Cables leave the top of a robot's hollow base through a fixed pipe of 78 mm bore. The casting that turns round the pipe ends in a milled pad, 116 mm square, with a 98 mm opening. This opening must be shut to IP54 round the cables.

From the common axis, the pad has M6 threads at ±49 mm both ways and an O-ring groove round it between the diameters of 103 and 109 mm. The pipe's end lies 2 mm below the pad and does not turn. The cables pass a split rubber gland made for a 60 mm hole in sheet. It has flanges of 72 mm and hangs 20 mm down into the pipe. Only cable pull and the O-ring's squeeze load the piece. We make 3,000 robots a year, with one each.

Everything here is flat, so a laser-cut plate of S235, powder coated, does the job without bending or machining.

It must stay flat underneath, because the standing pipe ends only 2 mm below. The 60 mm hole in the middle takes the gland, whose 72 mm flange then turns inside the 78 mm pipe with 3 mm to spare all round. Between the hole and the O-ring's groove there is more than 20 mm of plain sheet to seal on.

I make it 4 mm thick to press the O-ring evenly between four screws. The plate matches the pad at 116 mm square. Its 9 mm corner radii are centred on the 6.6 mm screw holes, so each hole keeps the same edge all round.

The part in FreeCAD (millimetres):

```python
"""Pipe cap."""

import FreeCAD as App
import Part
from FreeCAD import Vector

CLEAR = {4: 4.5, 5: 5.5, 6: 6.6, 8: 9, 10: 11, 12: 13.5, 16: 17.5, 20: 22}


def corners(u, v, centre=(0, 0)):
    return [(centre[0] + a * u, centre[1] + b * v) for a, b in ((1, 1), (-1, 1), (-1, -1), (1, -1))]


CAP_SIDE = 116
CAP_BOLTS = corners(49, 49)
GLAND_HOLE = 60


def holes_of(places, screw):
    return [(u, v, CLEAR[screw]) for u, v in places]


thickness = 4
holes = [*holes_of(CAP_BOLTS, 6), (0, 0, GLAND_HOLE)]

plate = Part.makeBox(CAP_SIDE, CAP_SIDE, thickness, Vector(-CAP_SIDE / 2, -CAP_SIDE / 2, 0))
upright = [e for e in plate.Edges if abs(e.CenterOfMass.z - thickness / 2) < 0.01]
plate = plate.makeFillet(9, upright)

result = plate.cut([Part.makeCylinder(d / 2, thickness + 2, Vector(u, v, -1)) for u, v, d in holes])
Part.show(result)
```
